This lever holds up the toggle links of a circuit breaker until a latch lets it go. Datum in mm: its own pivot, y positive away from the latch, z up, in the latched position.
- Pivot: 4 mm pin. Spacers leave 2.7 for its thickness.
- Links hang on a 4 mm pin at y −15.2, z 3.5. Their 4 mm stop pin lands on the lever with its centre at y −26.2, z 3.5. Their 3 mm knee pin crosses below the lever, with its centre at y −31.5, z −5.2 when the links are folded at OFF.
- Latch: its hook bears down on the lever's upper edge, at z 0, from y −43.5 to −42.3, with about 35 N at rest and up to 100 N for a moment as the toggle snaps open.
- Released, the latch end rises 21.8°, until the lever meets a 4 mm pin at y −5.7, z −7.7. Until it returns, it must keep the latch pushed aside.
- Reset: a 3.5 mm pin on the handle, at y −14.9, z 17.3 with the handle at OFF, pushes the lever back toward −y.
- 10,000 operations, greased.

Five contacts act in one plane, so a flat blank can carry them all. I stamp it from 2.5 mm steel, which leaves 0.1 mm each side between the spacers. It is case-hardened, since the latch edge and the horn slide under load. Bending stress from 100 N at the tip stays below 200 MPa, so wear decides the material.

The latch end is an arc of 43.5 mm radius about the pivot. It continues 17.5 mm downward, or nearly 24°. When the lever has risen 21.8°, this rim still stands in front of the hook and holds it aside.

A flat saddle at z 1.5 receives the links' stop pin. A horn rises to the handle's pin and leans only 3° away from it, since more lean would let the pin pick it up earlier in the reset stroke. A short tail below the pivot meets the fixed pin and ends the upward swing. Both pin holes are 4.1 mm. The working corners are rounded, except the latch edge, which stays sharp to keep its full 1.2 mm under the hook.

The model, in FreeCAD:

```python
"""Cradle. Tip for the latch, rim that holds the latch aside when tripped, saddle for the links' stop pin, horn for the handle's pin, tail for the fixed pin."""

import FreeCAD as App
import Part
from FreeCAD import Vector
from math import asin, atan2, cos, degrees, dist, radians, sin, tan

HANDLE, HANGER = (14.3, 47), (26.3, 59.5)
CRADLE, CRADLE_STOP = (41.5, 56), (35.8, 48.3)
OFF = 18
TRIP = 21.8
SPUR = 11
LEVER_T = 2.5
ANCHOR = 19.8, 21.2  # the handle's pin, from the handle's pivot, with the handle upright
PIN_D = 4
YOKE_PIN_D = 3.5
RUN = 0.1
RIM_R = 43.5
HORN_LEAN = 3


def turned(point, angle, shift=(0, 0)):
    c, s = cos(radians(angle)), sin(radians(angle))
    return shift[0] + point[0] * c - point[1] * s, shift[1] + point[0] * s + point[1] * c


def rel(point, origin):
    return point[0] - origin[0], point[1] - origin[1]


def heading(a, b):
    return degrees(atan2(b[1] - a[1], b[0] - a[0]))


HOOK = turned(ANCHOR, OFF, HANDLE)


def outline(*corners):
    """A polygon of (u, v) or (u, v, radius) corners, u along Y and v along Z."""
    points = [Vector(-LEVER_T / 2, c[0], c[1]) for c in corners]
    edges = []
    first = last = None
    for i, (p, (u, v, *r)) in enumerate(zip(points, corners)):
        start = end = p
        arc = None
        if r:
            a = (points[i - 1] - p).normalize()
            b = (points[(i + 1) % len(points)] - p).normalize()
            half = a.getAngle(b) / 2
            start, end = p + a * (r[0] / tan(half)), p + b * (r[0] / tan(half))
            middle = p + (a + b).normalize() * (r[0] / sin(half) - r[0])
            arc = Part.Arc(start, middle, end).toShape()
        if last is None:
            first = start
        else:
            edges.append(Part.LineSegment(last, start).toShape())
        if arc:
            edges.append(arc)
        last = end
    edges.append(Part.LineSegment(last, first).toShape())
    return Part.Face(Part.Wire(edges))


def disc(d, place=(0, 0)):
    return Part.makeCylinder(d / 2, LEVER_T, Vector(-LEVER_T / 2, *place), Vector(1, 0, 0))


hanger = rel(HANGER, CRADLE)
y, z = hanger[0] - SPUR, hanger[1] - PIN_D / 2
horn = [(*turned((u - YOKE_PIN_D / 2, v), HORN_LEAN, rel(HOOK, CRADLE)), r) for u, v, r in ((0, -9.2, 1.6), (0, 0.8, 1.25), (-2.4, 0.8, 1.25))]
way = heading(CRADLE, CRADLE_STOP) + degrees(asin((PIN_D / 2 + 3.6) / dist(CRADLE, CRADLE_STOP))) + TRIP
tail = [(*turned(p, way), 1.25) for p in ((3.6, -3.6), (9.1, -3.6), (9.1, 1.5))]
profile = outline((-RIM_R - 1, 0), (-RIM_R - 1, -17.5), (-35.3, -17.5, 1.3), (-38, -2.2, 2), (-30.5, -2.2, 2), (-28.5, -5, 3), *tail, (5, 4.6, 4.5), (-1.8, 4.6, 3), (-5.3, 2.8, 2.2),
                  (-11, 6.3, 8), *horn, (y + 4, z, 2), (y - 2.5, z, 2), (y - 5.5, 3.5, 3), (6 - RIM_R, 3.5, 3), (3 - RIM_R, 0, 1.3))
part = profile.extrude(Vector(LEVER_T, 0, 0))
part = part.common(disc(2 * RIM_R))
part = part.cut([disc(PIN_D + RUN), disc(PIN_D + RUN, hanger)])

result = part
Part.show(result)
```
